Closing the upper-arm cuff of a support device takes two straps, and this is the second. Measure angles from the boss on the cuff's outer side, positive toward the front.

The cuff's cloth cover has an outside radius of 57 mm, and a 28 mm hole for the boss. The cuff opens at 135 degrees. The first strap is loop-faced, 38 mm wide and 1.5 mm thick. It starts at 18 degrees, is sewn to the cover as far as the opening, and runs on as a loose tongue to 230 degrees.

Drawn shut, the cuff is about 283 mm round inside; it must also close on an arm of 360 mm. The load on the cuff is 50 N. The wearer works it with one hand, many times a week. We need 200 a year.

Hook-faced nylon webbing, 38 mm wide like the loop strap it meets, is cut to length with sealed edges. It is about 327 mm long.

It starts at -18 degrees, clear of the boss's hole, and the first 98 mm or so lies on the rear of the cover, where it is sewn. There it climbs over the end of the tongue and runs forward on it to 25 degrees. The free end stops just short of the loop strap's own end, so the free end always has loop under it. Hooks to the very tip would leave the wearer's one hand nothing to pull on, so those of the last 20 mm are melted flat and smooth in a hot press. That length no longer catches on the loop, and is the finger tab. Plain tape sewn over the hooks would also free it, but would thicken the end where it lies on the loop strap.

With the cuff shut the two lap by 212 mm. An arm of 360 mm takes 77 mm of that and leaves 135 mm, of which 20 mm is the tab and 115 mm grips. Over 115 × 38 mm, 50 N is a shear of about 0.011 MPa, so the closure has ample grip even when worn or dirty.

The model, in CadQuery:

```python
"""Hook strap. Sewn to the cover's rear, it climbs onto the tongue and closes on the pile.

The origin is at the sewn end, at -18 degrees, in the middle of the thickness. There x lies across the strap, y points away from the cuff's centre, and z runs along the strap.
"""

import math
import cadquery as cq

WEB_T, PLY_T = 1.5, 4  # webbing; spacer fabric, and the foam that lines it at hips and cuffs
BELT_WEB = 38
CUFF_R = 45
SHELL_T = 3
SHELL_R = CUFF_R + 2 * PLY_T
CUFF_COVER_T = 1
STRAP_CLEAR, TONGUE_TO, HOOK_TO, RAMP_R = 18, 230, 25, 10  # angles from the boss, and the radius of the bend onto the tongue; the straps lap by 212 as drawn, and by 135 on an arm of 360 round


def sin(degrees):
    return math.sin(math.radians(degrees))


def cos(degrees):
    return math.cos(math.radians(degrees))


def tan(degrees):
    return math.tan(math.radians(degrees))


def walk(steps, side):
    """From the start of a band to the end of these steps, as (y, z), at this distance from the middle of the thickness."""
    y, z, angle = 0, 0, 0
    for kind, size, *bend in steps:
        if kind == "run":
            y += size * sin(angle)
            z += size * cos(angle)
        else:
            r = math.copysign(bend[0], size)
            y += r * (cos(angle) - cos(angle + size))
            z += r * (sin(angle + size) - sin(angle))
            angle += size
    return y + side * cos(angle), z - side * sin(angle)


STRAP_R = SHELL_R + SHELL_T + CUFF_COVER_T + WEB_T / 2
RAMP_AT = math.degrees(math.acos((STRAP_R - RAMP_R) / (STRAP_R + WEB_T - RAMP_R)))
# The hooks of the last 20 mm are melted flat, for a finger tab
HOOK_STRAP = [
    ("run", 1), ("roll", TONGUE_TO + RAMP_AT + STRAP_CLEAR - 360, STRAP_R), ("run", (STRAP_R - RAMP_R) * tan(RAMP_AT)), ("roll", -RAMP_AT, RAMP_R), ("roll", HOOK_TO - TONGUE_TO, STRAP_R + WEB_T), ("run", 1),
]
width = BELT_WEB
thick = WEB_T
steps = HOOK_STRAP

half = width / 2


def trace(profile, k, side, end):
    """Draw one side of step k, up to the end of the first `end` steps."""
    kind, size, *bend = steps[k]
    if kind == "run":
        return profile.lineTo(*walk(steps[:end], side))
    middle = walk([*steps[:k], (kind, size / 2, *bend)], side)
    return profile.threePointArc(middle, walk(steps[:end], side))


# Out along the outer side, and back along the inner one
profile = cq.Workplane("YZ", origin=(-half, 0, 0)).moveTo(*walk([], thick / 2))
for k in range(len(steps)):
    profile = trace(profile, k, thick / 2, k + 1)
profile = profile.lineTo(*walk(steps, -thick / 2))
for k in reversed(range(len(steps))):
    profile = trace(profile, k, -thick / 2, k)

result = profile.close().extrude(width)
```
